Second shaft of a toy's gearbox: one part that is turned by a worm and drives the next gear. It spins on a fixed steel pin 2 mm in diameter. Positions run along that pin, from the worm's axis.

The worm is nylon, single start, module 0.5, with a pitch diameter of 5 mm, 7.5 mm from the pin. We need 20:1 there. The next gear, also nylon, has 26 teeth of module 0.5, lies 9.5 mm from the pin and occupies 3.8 to 6.2 mm. Pressure angle is 20°, backlash 0.1 mm. Housing faces at -1.35 and 6.65 mm limit the part.

The worst load comes when a child pushes the toy against the locked worm: 20 mN·m through this part. Speed is up to 650 rpm, lightly greased. 400,000 a year, two in each toy.

The centre distances fix the teeth: 20 for the worm, and (2 × 9.5 / 0.5) - 26 = 12 for the next gear. Both are moulded as one piece, so the torque needs no key. Acetal runs well on steel and against nylon.

The 20-tooth wheel is 2.4 mm wide, centred on the worm. Its teeth are straight, which lets the mould open without turning; the price is that the worm touches only a small spot on each tooth.

The pinion runs on to 6.5 mm, past the far side of its mate. It carries the higher tooth load: 20 mN·m / 3 mm = 6.7 N. Over 2.4 mm of width that bends the tooth with 6.7 / (2.4 × 0.5 × 0.245) = 23 MPa, well under acetal's 60.

The bore is 2.15 mm for free running, chamfered at both ends, with 1.3 mm of wall under the pinion's teeth. End play is 0.3 mm in all.

The model, in build123d:

```python
"""Worm wheel."""

from math import acos, cos, pi, radians, sin, tan
from build123d import *

RIB_DRAFT = 0.7
RUN = 0.15
LEAD_IN = 0.4
MODULE, BACKLASH, GEAR_T = 0.5, 0.1, 2.4
WORM_WHEEL = 20
PINION = 12
SHAFT = 2
CASE_OUT = 12.3
MIDDLE_X = 3.8


def slope(angle):
    return tan(radians(angle))


def post(at, z0, z1, d, draft=RIB_DRAFT):
    """A round post of diameter d at z0; it narrows towards z1 by draft, in degrees, or widens if that is negative."""
    plane, high = Plane((at[0], at[1], z0), (1, 0, 0), (0, 0, 1 if z1 > z0 else -1)), abs(z1 - z0)
    return Solid.make_cone(d / 2, d / 2 - high * slope(draft), high, plane) if draft else Solid.make_cylinder(d / 2, high, plane)


def funnel(at, mouth, way, d, size=LEAD_IN):
    """The lead-in of a hole that runs from mouth up (way = 1) or down."""
    return post(at, mouth - way * 0.05, mouth + way * (size + 0.05), d + 2 * size + 0.1, 45)


def toothed(teeth, z0, z1):
    """An involute spur gear, 20 degrees, with a tooth on +X."""
    pitch = MODULE * teeth / 2
    base, root, tip = pitch * cos(radians(20)), pitch - 1.25 * MODULE, pitch + MODULE
    unroll = lambda r: tan(acos(min(base / r, 1))) - acos(min(base / r, 1))
    half = lambda r: (pi * MODULE / 2 - BACKLASH / 2) / (2 * pitch) + unroll(pitch) - unroll(r)
    edges = []
    for k in range(teeth):
        spot = lambda r, s, k=k: (r * cos(2 * pi * k / teeth + s * half(r)), r * sin(2 * pi * k / teeth + s * half(r)), z0)
        start = max(base, root + 0.1)
        edges += [Edge.make_line(spot(root, -1), spot(start, -1)), Edge.make_three_point_arc(spot(start, -1), spot((start + tip) / 2, -1), spot(tip, -1)), Edge.make_line(spot(tip, -1), spot(tip, 1)),
                  Edge.make_three_point_arc(spot(tip, 1), spot((start + tip) / 2, 1), spot(start, 1)), Edge.make_line(spot(start, 1), spot(root, 1)), Edge.make_line(spot(root, 1), spot(root, -1, k + 1))]
    return Solid.extrude(Face(Wire(edges)), (0, 0, z1 - z0))


wheels = [(WORM_WHEEL, -GEAR_T / 2, GEAR_T / 2), (PINION, GEAR_T / 2, MIDDLE_X + GEAR_T + 0.3)]
hole = SHAFT + RUN

with BuildPart() as blank:
    add([toothed(*wheel) for wheel in wheels])
    add([post((0, 0), -CASE_OUT, CASE_OUT, hole, 0), funnel((0, 0), wheels[0][1], 1, hole, 0.3), funnel((0, 0), wheels[-1][2], -1, hole, 0.3)], mode=Mode.SUBTRACT)

result = blank.part
```
